Please design the shell that takes the knocks round the front half of our robot vacuum (1.9 kg, 0.25 m/s). Datum is the body's centre on the floor; the front is −y.

It moves 4 mm rearward. Behind it the body has radius 139, a step at z 69.7, and above that a deck edge at radius 133.5. From z 16 to 34 it has a notch of radius 8.5 round each of the four front screws listed below, and stops at x ±137.5 to ±143.5, whose faces at y −5 end the travel. The body's shoulders start at x ±148.5, y 13 and run forward by 0.32 mm per mm inward. Two sprung levers push it forward at x ±40, z 35 to 38, about 1 N each.

It carries a rubber strip of inner radius 148.5 at z 22 to 31, and a window of radius 147.7 to 149.3 at z 37.65 to 61.35, 50° to each side. Sensors look out at x 0 and ±80, z 45; the middle group reaches up to z 59. A lower strip lies against it at z 15.7, with holes for 2.2 mm screws at (±37, −136), (±92, −108) and (±142.5, −11.5). Yearly need: 60,000.

A thin, tough half ring with openings at 60,000 a year is an ABS moulding, with a 2 mm wall.

Outside radius 148.5 suits the rubber strip. Inside radius 146.5 leaves 7.5 mm to the body, so 3.5 mm remains after the 4 mm of travel. A flange at the top, z 70 to 72, reaches in to radius 137.7. It covers the gap and still clears the deck edge by 0.2 mm when pushed home. The ends stop 7.3 mm short of the shoulders, measured fore and aft, so they don't touch either.

The window sits in a recess 0.8 mm deep. Behind it are three openings, 38 × 20 mm in the middle and 22 × 10.6 mm at the sides, cut straight from the front, as the mould opens that way.

Six 5 mm bosses take the lower strip's screws. Each is tied to the wall by a 1.2 mm web rather than merged with it, which would leave a sink mark outside. The web is 0.6 of the wall's thickness, the usual limit; at 1.6 mm it would be 0.8, and might still leave a faint mark.

The four front bosses run into the body's notches, with about 2 mm to spare after the travel. The two rearmost meet the body's stops after 4 mm (−11.5 + 2.5 + 4 = −5).

The part in CadQuery (millimetres):

```python
"""Bumper."""

import math
import cadquery as cq

WALL = 2.0
BLEND = WALL / 2
DRAFT = 0.6
LEAN = math.tan(math.radians(DRAFT))
SMALL_PILOT = 1.75
SMALL_BOSS = 5.0
HEIGHT = 74.0
ROOF_Z = 70.0
DECK_Z = 72.0
EDGE_R = 3.0
SHOULDER, SHOULDER_SLOPE = (148.5, 13.0), 0.32
DECK_R = 133.5
BUMPER_R, BUMPER_Z, BUMPER_TRAVEL, BUMPER_GAP = 148.5, 15.7, 4.0, 7.3
BUMPER_BOSS_Z = 25.0
BUMPER_SCREWS = [(37, -136), (92, -108), (142.5, -11.5)]
WINDOW_Z = (37.5, 61.5)
WINDOW_ANGLE = 50.0
OBSTACLE_ANGLES = (0.0, 33.0, -33.0)
OBSTACLE_Z = 45.0
EYE_HOOD_H = 8.6
BEACON_HOOD_H = 14.4
RECEIVER_AT = (3.7, -1.8)
BEACON_Z = OBSTACLE_Z + (EYE_HOOD_H + BEACON_HOOD_H) / 2
SIDES = (1, -1)


def both(points):
    return [(side * x, y) for side in SIDES for x, y in points]


def drafted(d, z0, z1, places):
    """Round pins of diameter d at z0, drawn out to z1, their sides leaning in by DRAFT degrees."""
    height = abs(z1 - z0)
    pin = cq.Solid.makeCone(d / 2, d / 2 - height * LEAN, height, cq.Vector(0, 0, z0), cq.Vector(0, 0, z1 - z0))
    return cq.Workplane("XY").pushPoints(places).eachpoint(lambda loc: pin.moved(loc), True)


def pilot(d, mouth, floor, places):
    """A tapping screw's hole: drafted, and of its size halfway down."""
    return drafted(d + abs(mouth - floor) * LEAN, mouth, floor, places)


def ahead(gap):
    """All that lies ahead of the body's shoulders, less a gap."""
    x, y = SHOULDER
    edge = [(100, y - gap + (100 - x) * SHOULDER_SLOPE), (170, y - gap + (170 - x) * SHOULDER_SLOPE), (170, -170)]
    mirrored = [(-px, py) for px, py in reversed(edge)]
    return cq.Workplane("XY").polyline(edge + mirrored).close().extrude(HEIGHT)


def bumper_eyes():
    low, high = OBSTACLE_Z - 5.3, BEACON_Z + RECEIVER_AT[1] + 5
    x = (BUMPER_R - 1) * math.sin(math.radians(OBSTACLE_ANGLES[1]))
    return (
        cq.Workplane("XZ", origin=(0, -100, 0))
        .moveTo(0, (low + high) / 2)
        .rect(38, high - low)
        .extrude(60)
        .pushPoints(both([(x, OBSTACLE_Z)]))
        .rect(22, 2 * (OBSTACLE_Z - low))
        .extrude(60)
        .edges("|Y")
        .fillet(2)
    )


def make_bumper():
    inner, bosses = BUMPER_R - WALL, both(BUMPER_SCREWS)
    lip = DECK_R + BUMPER_TRAVEL + 0.2
    corners = [
        (inner - 0.12, BUMPER_BOSS_Z + 1),
        (inner, BUMPER_BOSS_Z + 1),
        (inner, ROOF_Z - 0.2),
        (lip, ROOF_Z),
        (lip, DECK_Z),
        (BUMPER_R, DECK_Z - 0.3),
        (BUMPER_R, BUMPER_Z),
        (inner, BUMPER_Z),
    ]
    profile = (
        cq.Sketch()
        .polygon(corners + corners[:1])
        .vertices(cq.selectors.NearestToPointSelector((inner, ROOF_Z - 0.2, 0)))
        .fillet(BLEND)
        .reset()
        .vertices(cq.selectors.NearestToPointSelector((BUMPER_R, DECK_Z - 0.3, 0)))
        .fillet(EDGE_R)
        .reset()
    )
    part = cq.Workplane("YZ").placeSketch(profile).revolve(360, (0, 0, 0), (0, 1, 0))
    part = part.intersect(ahead(BUMPER_GAP))

    # draft under the ends of the flange
    room = (
        cq.Workplane("YZ")
        .polyline([(-60, ROOF_Z - 0.25), (15, ROOF_Z + 0.55), (15, ROOF_Z - 2), (-60, ROOF_Z - 2)])
        .close()
        .extrude(inner, both=True)
        .intersect(cq.Workplane("XY", origin=(0, 0, ROOF_Z - 3)).circle(inner - 0.15).extrude(HEIGHT - ROOF_Z + 3))
    )
    room = (
        room.edges()
        .filter(lambda e: abs(e.Center().x) > DECK_R and e.Center().z > ROOF_Z - 0.3)
        .fillet(BLEND)
    )
    part = part.cut(room)

    part = part.union(drafted(SMALL_BOSS, BUMPER_BOSS_Z, BUMPER_Z, bosses))

    # 0.6 of the wall, against sink marks
    foot = 0.6 - (BUMPER_BOSS_Z - BUMPER_Z) * LEAN
    web = (
        cq.Workplane("YZ", origin=(143, 0, 0))
        .polyline([(-foot, BUMPER_Z), (foot, BUMPER_Z), (0.6, BUMPER_BOSS_Z), (-0.6, BUMPER_BOSS_Z)])
        .close()
        .extrude(inner + 0.5 - 143)
    )
    for x, y in bosses:
        part = part.union(web.rotate((0, 0, 0), (0, 0, 1), math.degrees(math.atan2(y, x))))
    part = part.cut(pilot(SMALL_PILOT, BUMPER_Z, BUMPER_BOSS_Z - 1.5, bosses))

    # seat of the window and the sensors' openings
    half = BUMPER_R * math.sin(math.radians(WINDOW_ANGLE))
    seat = (
        cq.Workplane("XY", origin=(0, 0, WINDOW_Z[0]))
        .circle(BUMPER_R + 3)
        .circle(BUMPER_R - 0.8)
        .extrude(WINDOW_Z[1] - WINDOW_Z[0])
        .intersect(cq.Workplane("XY").center(0, -80).rect(2 * half + 1, 160).extrude(HEIGHT))
    )
    return part.cut(seat).cut(bumper_eyes())


result = make_bumper()
```
